Students put their own computer on top of the robot's battery. The part between the two holds the pack down and the computer up. Positions are from the pack's middle, y lengthwise.
- The pack is 68 x 131 mm, weighs 0.72 kg and lies 7.75 mm below this part. A foam pad, 38 mm wide and 120 mm long, fills the middle of that gap.
- Four posts with M4 threads in their tops stand at x = ±29, y = ±70.5.
- One computer has M2.5 holes at x = ±24.5, y = ±29. The other has them at x = ±29, y = -32 and 54. Their standoffs have 6 mm studs and are fitted from above, with the battery in place.
- The studs must never reach the pack.
- If the robot falls, the pack may push with 71 N.
- Room: 47 mm from the middle across, 81 mm lengthwise. 300 a year.

Nobody can hold a nut over an installed battery, so the threads have to be in the plate itself. That sets the thickness. In 3 mm aluminium an M2.5 stud has 3 mm of thread, and a 6 mm stud comes out 3 mm below, still 4.75 mm short of the cells. All eight threads lie outside the foam's 38 mm width, so a stud doesn't dig into it.

As a beam between the posts, with the whole 71 N in its middle, the plate sees about 2.5 N m and 23 MPa and bends some 0.4 mm. That is safe in 5052-H32.

The outline is a plain 73 x 156 mm rectangle with 3 mm corners, just enough to surround the post screws. Their holes are 4.5 mm for easy fitting. The plate is laser cut and tapped.

The model, in build123d:

```python
"""Battery cover. A computer's standoffs screw in from above; a 6 mm stud ends over 4 mm short of the pack."""

from build123d import *

DECK_HOLES = (58, 141)
DECK_L = 156
DECK_W = 73
BATTERY_COVER_T = 3
PI_HOLES, JETSON_HOLES, JETSON_Y = (49, 58), (58, 86), 11  # Raspberry Pi and Jetson Nano patterns, M2.5
CLEAR = {2: 2.4, 2.5: 2.9, 3: 3.4, 4: 4.5, 6: 6.6}


def grid(dx, dy, x=0, y=0):
    return [(x + i * dx / 2, y + j * dy / 2) for i in (-1, 1) for j in (-1, 1)]


def deck_outline():
    with BuildSketch() as deck:
        RectangleRounded(DECK_W, DECK_L, 3)
        with GridLocations(*DECK_HOLES, 2, 2):
            Circle(CLEAR[4] / 2, mode=Mode.SUBTRACT)
    return deck.sketch


COMPUTER_HOLES = grid(*PI_HOLES) + grid(*JETSON_HOLES, 0, JETSON_Y)

with BuildPart() as cover:
    extrude(deck_outline(), BATTERY_COVER_T)
    with Locations(*COMPUTER_HOLES):
        Hole(2.5 / 2)  # M2.5

result = cover.part
```
